Two of these uprights join a kettle's grip to its body, 40,000 a year in all. Take as datum the pivot axis where it meets the flat iron lug: the upright turns there on a 5 mm shoulder, pressed on the lug with 51 N by springs 10 mm across, and the flat ends 11 mm under the axis, where it curves inward into the iron below. The grip's end face is 77.5 mm above and 11.5 mm inward, clamped by a 5 mm rod along the grip's axis. Lifting pulls with 75 N along the upright; tipping the kettle over adds no lift but pushes the grip 16.5 N sideways along the pivot axis, with 19.5 N along the upright, and neither may leave a permanent bend.

Bending about the thin side decides this piece. It is S355 strip, 14 x 2 mm, and steps inward by 9.5 mm between its two flat ends.

The weakest section is at the upper hole, where 8.8 mm of width is left and the modulus is 5.87 mm³. Tipping gives (16.5 x 77.5 - 19.5 x 9.5) / 5.87 = 186 MPa, as the force along the upright eases the bend on both sides, and lifting 75 x 9.5 / 5.87 = 121 MPa plus 4 of pull. The yield is 355 MPa.

Both holes are 5.2 mm and both ends are alike, so the strap fits either way up and one part serves both sides. The ends are rounded to 7 mm, which keeps the lower one 4 mm above the curve at the foot of the lug's face.

The two bends have a 3 mm inside radius and are kept away from the holes so that these stay round. At 40,000 a year a progressive die pierces, trims, bends and cuts off. The straps are then tumbled and blackened.

The model, in CadQuery:

```python
"""Strap. The pivot hole lies at the origin, on the face that bears on the lug."""

import math

import cadquery as cq

LUG_X = 66.5
BAIL_H = 77.5
GRIP_L = 110
STRAP_W, STRAP_T, STRAP_TAB, STRAP_BEND_R = 14, 2, 8, 3
STRAP_OFFSET = LUG_X - STRAP_T - GRIP_L / 2
STRAP_HOLE = 5.2

bend_angle = math.atan2(STRAP_OFFSET, BAIL_H - 2 * STRAP_TAB)
miter = STRAP_T / 2 * math.tan(bend_angle / 2)

# Corners of the bent strip, on its front (+x) and back faces
front_low = (0, STRAP_TAB + miter)
front_high = (-STRAP_OFFSET, BAIL_H - STRAP_TAB + miter)
back_low = (-STRAP_T, STRAP_TAB - miter)
back_high = (-STRAP_OFFSET - STRAP_T, BAIL_H - STRAP_TAB - miter)


def bend_edge(corner):
    return cq.selectors.NearestToPointSelector((corner[0], 0, corner[1]))


strip = (
    cq.Workplane("XZ")
    .polyline([
        (0, -STRAP_W), front_low, front_high, (-STRAP_OFFSET, BAIL_H + STRAP_W),
        (-STRAP_OFFSET - STRAP_T, BAIL_H + STRAP_W), back_high, back_low, (-STRAP_T, -STRAP_W),
    ])
    .close()
    .extrude(STRAP_W, both=True)
    .edges(bend_edge(back_low) + bend_edge(front_high))
    .fillet(STRAP_BEND_R)
    .edges(bend_edge(front_low) + bend_edge(back_high))
    .fillet(STRAP_BEND_R + STRAP_T)
)

outline = (
    cq.Workplane("YZ", origin=(0, 0, BAIL_H / 2))
    .slot2D(BAIL_H + STRAP_W, STRAP_W, 90)
    .pushPoints([(0, -BAIL_H / 2), (0, BAIL_H / 2)])
    .circle(STRAP_HOLE / 2)
    .extrude(2 * STRAP_OFFSET, both=True)
)

strap = strip.intersect(outline)

result = strap
```
